A hose dragged behind a robot must swing freely under pressure. This is the turning elbow between the robot's inlet and the hose's tail piece.

The fixed sleeve sets the datum, the shoulder that seats on the robot's inlet, with distances outward along its axis. Its bore is 74 mm from 8 to 20 and 76 mm from 23 to its end at 40. A full ring of 6 mm balls, centred on a 76 mm circle at 31, ties the two together; they go in through two 8 mm filling holes in the sleeve, also at 31.

The tail piece has an M72 × 2 male thread, 18 mm long with an O-ring at its root. Its axis leans 31° and crosses the sleeve's at 84; its collar seats 27 mm past the crossing. The waterway is 62 mm throughout.

At 10 bar the water pushes with 4.3 kN, and the hose pulls another 1 kN, from any side, up to 168 mm past the crossing. It is scraped over concrete and left wet. 400 a year.

Two round bores that meet at an angle sit most simply in a ball, and a ball can be turned. The knuckle is turned from 6061-T6 bar, then tilted by 31°, faced, bored and threaded, and finally anodised.

The ball's radius is 50 mm. At the slanted face, 27 mm from its centre, that leaves an 84 mm circle round the 73 mm O-ring mouth. A 45 mm ball would leave 72 mm, and no wall round the thread.

The waterway is nowhere narrower than 62 mm. The straight bore stops 6 mm past the crossing, so the slanted one runs to 38 mm below its face, 11 mm past the crossing. If it stopped at 4 mm past, a sharp lip would stand up to 13 mm into the water on the outside of the bend and shut off 16% of the straight bore.

The nose carries an O-ring in the 74 mm bore and half of the ball race behind it. Under the race the wall is 3.8 mm, and 5.3 kN stretch it with 7 MPa; a sideways pull bends it with another 16. The nose is stepped, so the O-ring passes the race without touching it. A thicker 88 mm neck starts 0.6 mm past the sleeve's end and shields the gap.

The part in build123d (millimetres):

```python
"""Inlet knuckle."""

import math
from build123d import *

DOWN = (Align.CENTER, Align.CENTER, Align.MAX)
CUT = Mode.SUBTRACT


def cos(degrees):
    return math.cos(math.radians(degrees))


def sin(degrees):
    return math.sin(math.radians(degrees))


INLET_BORE = 62
INLET_THREAD = 72
KNUCKLE_AT = 84
KNUCKLE_R = 50
KNUCKLE_FACE = 27
DROOP = 31
SWIVEL_SEAT = 76
SWIVEL_SCREW_AT = 31
BALL_D = 6
RACE_PLAY = 0.1
SEAL_BORE, SEAL_BORE_TO = 74, 20  # narrower than the seat, so that the O-ring passes race and filling holes untouched
SEAL_MOUTH = 4  # each water thread has an O-ring in its relief, in a plain mouth this deep


def half(*points):
    """Half section for a revolve about Z, from (diameter, z) or (diameter, z, chamfer)."""
    plain, line = [Vector(p[0] / 2, 0, p[1]) for p in points], []
    for k, p in enumerate(plain):
        if len(points[k]) > 2:
            line += [p + (plain[i % len(plain)] - p).normalized() * points[k][2] for i in (k - 1, k + 1)]
        else:
            line.append(p)
    return Face(Wire.make_polygon(line))


def outline(*points, plane=Plane.XY):
    """Face from (u, v) or (u, v, corner radius), looking along the plane's normal."""
    area = sum(a[0] * b[1] - b[0] * a[1] for a, b in zip(points, points[1:] + points[:1]))
    face = Face(Wire.make_polygon([p[:2] for p in (points if area > 0 else points[::-1])]))
    for p in points:
        if len(p) > 2 and p[2]:
            face = face.fillet_2d(p[2], [face.vertices().sort_by_distance((*p[:2], 0))[0]])
    return face.moved(plane.location)


def bore(d, depth):
    Cylinder(d / 2, depth, align=DOWN, mode=CUT)


def on(plane, points):
    """Locations on a plane, for holes that go in against its normal."""
    return Locations(*[plane.location * Pos(*p) for p in points])


def top(z):
    return Plane.XY.offset(z)


def holes(plane, points, d, depth):
    with on(plane, points):
        bore(d, depth)


def block(x0, x1, y0, y1, z0, z1, radius=0, mode=Mode.ADD):
    extrude(outline(*[(*p, radius) for p in ((x0, y0), (x1, y0), (x1, y1), (x0, y1))], plane=top(z0)), z1 - z0, mode=mode)


def ball_race():
    """Cuts the race; a relief at each crown holds grease."""
    with BuildSketch(Plane.XZ, mode=Mode.PRIVATE) as section:
        with Locations((SWIVEL_SEAT / 2, SWIVEL_SCREW_AT)):
            Circle((BALL_D + RACE_PLAY) / 2)
            Rectangle(BALL_D + 0.4, 1.6)
    revolve(section.sketch, Axis.Z, mode=CUT)


def tail_face():
    """Where the tail screws into the knuckle; +X is up."""
    way = Vector(-sin(DROOP), 0, cos(DROOP))
    return Plane(Vector(0, 0, KNUCKLE_AT) + way * KNUCKLE_FACE, (cos(DROOP), 0, sin(DROOP)), way)


def knuckle_form():
    d, nose, groove, neck = SWIVEL_SEAT - 0.25, SEAL_BORE - 0.25, SEAL_BORE - 5, 44
    with BuildPart() as knuckle:
        revolve(half((INLET_BORE, 8.6), (nose, 8.6, 1), (nose, 13), (groove, 13), (groove, 17.15), (nose, 17.15), (nose, SEAL_BORE_TO + 1), (d, SEAL_BORE_TO + 4), (d, 40.6),
                     (2 * neck, 40.6, 1), (2 * neck, KNUCKLE_AT), (0, KNUCKLE_AT), (0, 60), (INLET_BORE, 60)), Axis.Z)
        ball_race()
        with Locations((0, 0, KNUCKLE_AT)):
            Sphere(KNUCKLE_R)
        holes(top(KNUCKLE_AT + 6), [(0, 0)], INLET_BORE, KNUCKLE_AT)
        block(-60, 60, -60, 60, KNUCKLE_AT + 47, KNUCKLE_AT + 60, 0, CUT)
    return knuckle.part


with BuildPart() as knuckle:
    add(knuckle_form())
    split(bisect_by=tail_face(), keep=Keep.BOTTOM)
    holes(tail_face(), [(0, 0)], INLET_BORE, KNUCKLE_FACE + 11)  # so far past the crossing that no lip is left on the outside of the bend
    holes(tail_face(), [(0, 0)], INLET_THREAD - 2, 24)
    holes(tail_face(), [(0, 0)], INLET_THREAD, 20)
    holes(tail_face(), [(0, 0)], INLET_THREAD + 1, SEAL_MOUTH)

result = knuckle.part
```
